A small video camera hangs between two upright pieces in the nose of a 2.6 kg quadcopter. Each carries one side of it and takes the knocks of nose-first landings. Datum: top of the floor, at the middle of the floor's slot; rearwards and up are positive, in mm.

- Floor: 3 thick, with a slot 6.00 long and 2.55 wide.
- Roof: 3 thick, underside at 25. Its front edge is at +2.6, with an ear beside the piece's outer face. A battery lies on top, so nothing may stand above it.
- Camera: M2 screw on an axis at +0.2, 14.85 high. It tilts 0 to 40 degrees up and is held by friction.
- Lens: 14 across, reaching 11.5 ahead of the axis.
- Roof and floor are screwed together just behind; the piece gets no screws of its own.
- 6,000 a year.

With no screws allowed, the plate has to be trapped between floor and roof. I rout it from 2.5 mm carbon-epoxy sheet, which fills the slot's width with 0.05 mm of play.

The tab is 6.04 mm long for a light press in the 6.00 slot, and 2.8 mm deep, so it ends inside the floor. A shoulder stands 25.05 mm high, 0.05 more than the gap, so tightening the roof clamps the plate. In front of it a horn rises past the roof's edge and stops it from tipping back. The horn ends at 27.8 mm, below the battery. Small round reliefs beside tab and horn let the square edges seat.

The camera hole is 2.2 mm, and the flat face round it gives the friction that holds the tilt.

A pointed guard runs forward beside the lens, 0.8 mm past it when level. Tilted up, the lens's lower rim stands up to 0.9 mm ahead of the guard. A longer point would cover it but would show more in a wide picture.

CAD program (OpenSCAD, mm):

```openscad
// Side plate, drawn flat: x runs rearwards, y up from the top of the floor, and z through the thickness.
// The middle of the floor's slot is at x = -76.

$fn = 96;
eps = 0.01;

BRACE_T = 3;
BOTTOM_T = 3;
SIDE_T = 2.5;
DECK_GAP = 25;
BUTTON_H = 1.65;  // the quadcopter rests on the heads of its M3 button screws; Z_ heights and CAMERA_Z count from the ground
Z_BRACE = BUTTON_H;
Z_BOTTOM = Z_BRACE + BRACE_T;
Z_FLOOR = Z_BOTTOM + BOTTOM_T;
M2_CLEAR = 2.2;
TAB_Y = -76;
SLOT_L = 6;
TAB_PRESS = 0.04;
SIDE_CLAMP = 0.05;  // the plate stands higher than the gap between floor and roof, so tightening the roof clamps it
RELIEF_R = 0.9;  // notches beside tab and horn let square edges seat
NOTCH_Y = -73.4;
TAB_FRONT = TAB_Y - (SLOT_L + TAB_PRESS) / 2;
TAB_BACK = TAB_Y + (SLOT_L + TAB_PRESS) / 2;
TAB_H = 2.8;
HORN_H = 2.8;
SHOULDER_H = DECK_GAP + SIDE_CLAMP;
SIDE_OUTLINE = [
    [TAB_FRONT, -TAB_H, 0.5], [TAB_FRONT, 1, RELIEF_R], [TAB_FRONT - 2, 1, RELIEF_R], [TAB_FRONT - 2, 0, 0],
    [-82.8, 0, 0.3], [-82.8, 2.6, 2], [-78.8, 9.6, 2], [-88.6, 15.4, 1.5], [-85.8, 20.8, 8],
    [-79.2, DECK_GAP + HORN_H, 1.5], [NOTCH_Y, DECK_GAP + HORN_H, 0.5],
    [NOTCH_Y, DECK_GAP - 1, RELIEF_R], [NOTCH_Y + 2, DECK_GAP - 1, RELIEF_R], [NOTCH_Y + 2, SHOULDER_H, 0],
    [-69, SHOULDER_H, 0.3], [-69.6, 13, 6], [-71.5, 5, 4], [-69, 0, 0.2],
    [TAB_BACK + 2, 0, 0], [TAB_BACK + 2, 1, RELIEF_R], [TAB_BACK, 1, RELIEF_R], [TAB_BACK, -TAB_H, 0.5]
];
CAMERA_Y = -75.8;
CAMERA_Z = 22.5;

function xy(p) = [p[0], p[1]];
function unit(v) = v / norm(v);

// The points of the arc that rounds one corner, between its neighbours.
function rounded(before, here, after, r) =
    r == 0 ? [here] :
    let (
        back = unit(before - here),
        on = unit(after - here),
        half = acos(back * on) / 2,
        centre = here + unit(back + on) * r / sin(half),
        first = here + back * r / tan(half) - centre,
        start = atan2(first[1], first[0]),
        sweep = (180 - 2 * half) * sign(cross(on, back)),
        steps = max(2, ceil($fn * abs(sweep) / 360))
    )
    [for (i = [0 : steps]) let (a = start + sweep * i / steps) centre + r * [cos(a), sin(a)]];

// A face through [x, y, radius] corners.
module outline(corners) {
    n = len(corners);
    polygon([
        for (k = [0 : n - 1])
            each rounded(xy(corners[(k + n - 1) % n]), xy(corners[k]), xy(corners[(k + 1) % n]), corners[k][2])
    ]);
}

module plate() {
    difference() {
        linear_extrude(SIDE_T)
            outline(SIDE_OUTLINE);
        translate([CAMERA_Y, CAMERA_Z - Z_FLOOR, -eps])
            cylinder(h = SIDE_T + 2 * eps, r = M2_CLEAR / 2);
    }
}

plate();
```
